Lower leg of a 3.3 kg walking robot, right side. Datum: knee axis, mid-width; x right, y forward, z up, in mm.

- Knee servo, inside: case y -11.5 to 34.5, z ±15.5, 31 deep in x. Its 22 mm horn points left on the knee axis and stands 5 proud. M2 threads in the case's face beside the horn are at y 6 and 30, z ±12.5.
- Right side, knee axis: an M3 screw, with a lock nut inside the shank, holds the thigh's bearing pin.
- The thigh's cheeks are 56.9 apart inside.
- Ankle axis: y 18, z -122. The ankle servo's 22 mm horn faces left, with eight M2 on a 16 mm circle, of which the four at 45° to the vertical are used; horn to back is 36. On the right sits a flanged bearing, 10 outside and 4 wide.
- Behind the ankle servo, and swinging with it, sits the roll servo. Their cases reach 46.5 behind the ankle axis and 11.5 above it; the pair is 38 wide over its screw heads.
- The ankle swings ±65°, the knee folds 135°.
- Loads: 32 N body weight, 3.6 N m at either joint, and 3.6 N m of twist on a planted foot.
- Three a year.

Twist calls for a closed section, so the shank is 6061 tube, 44.45 x 41.3 x 1.7 mm, milled from four sides. Its 41 mm inside width takes the ankle servo's 36 mm and leaves room for the bearing.

The rear wall is open at the top, where the knee servo slides in. The servo's nose reaches y 34.5, past the front wall's inner face at 33.6, so that wall has a window for it.

At the ankle the front and rear walls end and two cheeks remain: one with the horn's holes, one with a 9.99 mm seat for the pressed bearing. The rear posts taper out above the swinging ankle. Bevels inside the tips lead the horn in.

Lattice windows take out mass; the diagonals of the two sides cross. I estimate a peak of 220 MPa of 240 under the full twist, still to be tested.

CAD program (build123d, mm):

```python
"""Right shank. The diagonals of its two sides cross."""

import math
from collections import namedtuple
from build123d import *

X, Y, Z = Vector(1, 0, 0), Vector(0, 1, 0), Vector(0, 0, 1)
HIGH = (Align.CENTER, Align.CENTER, Align.MAX)
M2_FREE = 2.2
M3_FREE = 3.2
TIGHT = 0.01
LEAD_IN = 0.3
TIP_LEAD = 0.8
STRUT = 3.5
CORNER = 2.0
HALF = 15.5
HORN_D = 22.0
HORN_PCD = 16.0
HORN_WAY = HORN_D + 1
HORN_EYE = 6.0
NEAR = 6.0
FAR = 30.0
LUG = 12.5
LUGS = [(u, v) for v in (NEAR, FAR) for u in (-LUG, LUG)]
HORN_TAPS = [(HORN_PCD / 2 * math.cos(a), HORN_PCD / 2 * math.sin(a)) for a in map(math.radians, range(0, 360, 45))]
HORN_HOLES = HORN_TAPS[1::2]
IDLER_D = 10.0
NARROW, WALL = 44.45, 1.7
SHANK, SHANK_DEEP, SHANK_REAR, SHANK_TOP = 122.0, 41.275, -6.0, 21.0
SHANK_FRONT = SHANK_REAR + SHANK_DEEP
POST_TAPER_TOP, POST_TAPER_END, POST_BLEND_R, POST_ROOT_R = -80.0, -94.0, 8.0, 5.0
ANKLE_Y = 18.0
CHEEK_R = HORN_D / 2


def anticlockwise(points):
    area = sum(a[0] * b[1] - b[0] * a[1] for a, b in zip(points, [*points[1:], points[0]]))
    return list(points) if area > 0 else list(points)[::-1]


def mirrored(points):
    return [(-p[0], *p[1:]) for p in points]


def symmetric(half):
    """A whole outline from its right half."""
    return [*half, *mirrored([p for p in half[::-1] if p[0]])]


def outline(corners):
    """A polygon; a corner's third number is its radius."""
    with BuildSketch() as sketch:
        Polygon(*[c[:2] for c in anticlockwise(corners)], align=None)
        for c in corners:
            if len(c) > 2:
                fillet(sketch.vertices().sort_by_distance((c[0], c[1], 0))[0], c[2])
    return sketch.sketch


def windows(cells, strut=STRUT, r=CORNER, bosses=()):
    """The windows of a lattice; each cell is drawn along the middle of its struts, and bosses stay round screws."""
    with BuildSketch() as sketch:
        for cell in cells:
            with BuildSketch():
                Polygon(*anticlockwise(cell), align=None)
                if bosses:
                    add(discs(bosses, STRUT), mode=Mode.SUBTRACT)
                offset(amount=-strut / 2 - r)
                offset(amount=r)
    return sketch.sketch


def gap(x0, x1, y0, y1):
    """A milled opening between those edges."""
    return outline([(x, y, CORNER) for x, y in ((x0, y0), (x1, y0), (x1, y1), (x0, y1))])


def discs(spots, d):
    with BuildSketch() as sketch:
        with Locations(*spots):
            Circle(d / 2)
    return sketch.sketch


def tangent(point, centre, r, turn):
    """Where a line from the point touches the circle; turn is 1 or -1, for its two sides."""
    dx, dy = point[0] - centre[0], point[1] - centre[1]
    a = math.atan2(dy, dx) + turn * math.acos(r / math.hypot(dx, dy))
    return centre[0] + r * math.cos(a), centre[1] + r * math.sin(a)


def cheek(corners, centre, r):
    """An anticlockwise outline whose last and first corners are joined round a hinge's eye."""
    with BuildSketch() as sketch:
        add(outline([tangent(corners[0], centre, r, -1), *corners, tangent(corners[-1], centre, r, 1)]))
        with Locations(centre):
            Circle(r)
    return sketch.sketch


def around(kept):
    """The waste round an outline."""
    with BuildSketch() as sketch:
        Rectangle(400, 400)
        add(kept, mode=Mode.SUBTRACT)
    return sketch.sketch


def horn_pattern(centre=(0, 0), eye=HORN_EYE):
    """Four screw holes round an eye, which is a bearing seat or a way to the horn's centre screw."""
    with BuildSketch() as sketch:
        with Locations(centre):
            Circle(eye / 2)
            with Locations(*HORN_HOLES):
                Circle(M2_FREE / 2)
    return sketch.sketch


def side_wall(x):
    return Plane.YZ.offset(x)


def cross_wall(y):
    return Plane.XZ.offset(-y)


def floor_wall(z):
    return Plane.XY.offset(z)


def pierce(plane, way, depth, *sketches):
    """Cuts the sketches from the plane into the piece that is being built."""
    for sketch in sketches:
        extrude(plane * sketch, amount=depth, dir=way, mode=Mode.SUBTRACT)


def lead_in(point, way, d):
    """Chamfers the mouth of a seat that is entered against way."""
    with Locations(Plane(point, z_dir=way)):
        Cone(d / 2 - LEAD_IN, d / 2, LEAD_IN, align=HIGH, mode=Mode.SUBTRACT)


Tip = namedtuple("Tip", "at out inward")


def bevel_tips(tips):
    """Leads a horn in between two cheeks; each tip is given on its cheek's inner face."""
    for at, out, inward in tips:
        wedge = outline([(-TIP_LEAD, 0), (1, 0), (1, -TIP_LEAD - 1)])
        extrude(Plane(at, x_dir=out, z_dir=out.cross(inward)) * wedge, amount=CHEEK_R / 2, both=True, mode=Mode.SUBTRACT)


def tube(width, depth, wall, y, z0, z1):
    """An upright length of rectangular tube, added to the piece that is being built."""
    with BuildSketch() as section:
        with Locations((0, y)):
            Rectangle(width, depth)
            Rectangle(width - 2 * wall, depth - 2 * wall, mode=Mode.SUBTRACT)
    extrude(floor_wall(z0) * section.sketch, amount=z1 - z0)


SHANK_TIPS = [Tip((s * (NARROW / 2 - WALL), ANKLE_Y, -SHANK - CHEEK_R), -Z, X * -s) for s in (-1, 1)]

out, inner, ankle = NARROW / 2, NARROW / 2 - WALL, (ANKLE_Y, -SHANK)
x, a, b = out - STRUT / 2, SHANK_REAR + STRUT / 2, SHANK_FRONT - STRUT / 2
bar, rear_bar, side_bar, front_bar, foot = -20.5, -72, -86, -95, -112
sides = [[(a, bar), (b, bar), (b, -52)], [(a, bar), (b, -52), (a, side_bar)], [(b, -52), (b, side_bar), (a, side_bar)],
         [(a, side_bar), (b, side_bar), (a, foot + 2)], [(b, side_bar), (b, foot + 2), (a, foot + 2)]]
crossed = [[(a + b - u, v) for u, v in cell] for cell in sides[:3]] + sides[3:]
horn_side = cheek([(SHANK_FRONT, foot), (SHANK_FRONT, SHANK_TOP), (1.5, SHANK_TOP, 4), (1.5, 0), (0, -HORN_WAY / 2),
                   (SHANK_REAR, -HORN_WAY / 2, 2), (SHANK_REAR, foot)], ankle, CHEEK_R)
idler_side = cheek([(SHANK_FRONT, foot), (SHANK_FRONT, SHANK_TOP), (10, SHANK_TOP, 4), (SHANK_REAR, 4, 6), (SHANK_REAR, foot)], ankle, CHEEK_R)
knee_cells = [[(8, 3), (b, SHANK_TOP - 2), (b, bar)], [(a, bar), (a, -4), (8, -2), (b - 4, bar)]]
rear_opening = symmetric([(inner, -150), (inner, POST_TAPER_END, POST_BLEND_R), (out - STRUT, POST_TAPER_TOP, POST_BLEND_R),
                          (out - STRUT, rear_bar - STRUT / 2, POST_ROOT_R)])
front_opening = symmetric([(inner, -150), (inner, front_bar - STRUT / 2, POST_ROOT_R)])
with BuildPart() as shank:
    tube(NARROW, SHANK_DEEP, WALL, SHANK_REAR + SHANK_DEEP / 2, -SHANK - CHEEK_R, SHANK_TOP)
    pierce(side_wall(-out), X, WALL, around(horn_side), discs([(0, 0)], HORN_WAY), discs([(v, u) for u, v in LUGS], M2_FREE),
           windows(sides + [[(13, -11), (b - 1, -11), (b - 1, 11), (13, 11)]]), horn_pattern(ankle))
    pierce(side_wall(out), -X, WALL, around(idler_side), discs([(0, 0)], M3_FREE), windows(crossed + knee_cells),
           discs([ankle], IDLER_D - TIGHT))
    lead_in((out, *ankle), X, IDLER_D - TIGHT + 2 * LEAD_IN)
    pierce(cross_wall(SHANK_REAR), Y, WALL, gap(-inner, inner, bar + STRUT / 2, 40), outline(rear_opening),
           windows([[(-x, bar), (x, bar), (x, rear_bar)], [(-x, bar), (x, rear_bar), (-x, rear_bar)]]))
    pierce(cross_wall(SHANK_FRONT), -Y, WALL, gap(-inner, inner - CORNER, -HALF - 1, HALF + 1), outline(front_opening),
           windows([[(-x, bar + 2), (x, bar + 2), (x, -38), (-x, -38)], [(x, -38), (-x, -38), (-x, front_bar)],
                    [(x, -38), (-x, front_bar), (x, front_bar)]]))
    bevel_tips(SHANK_TIPS)

result = shank.part
```
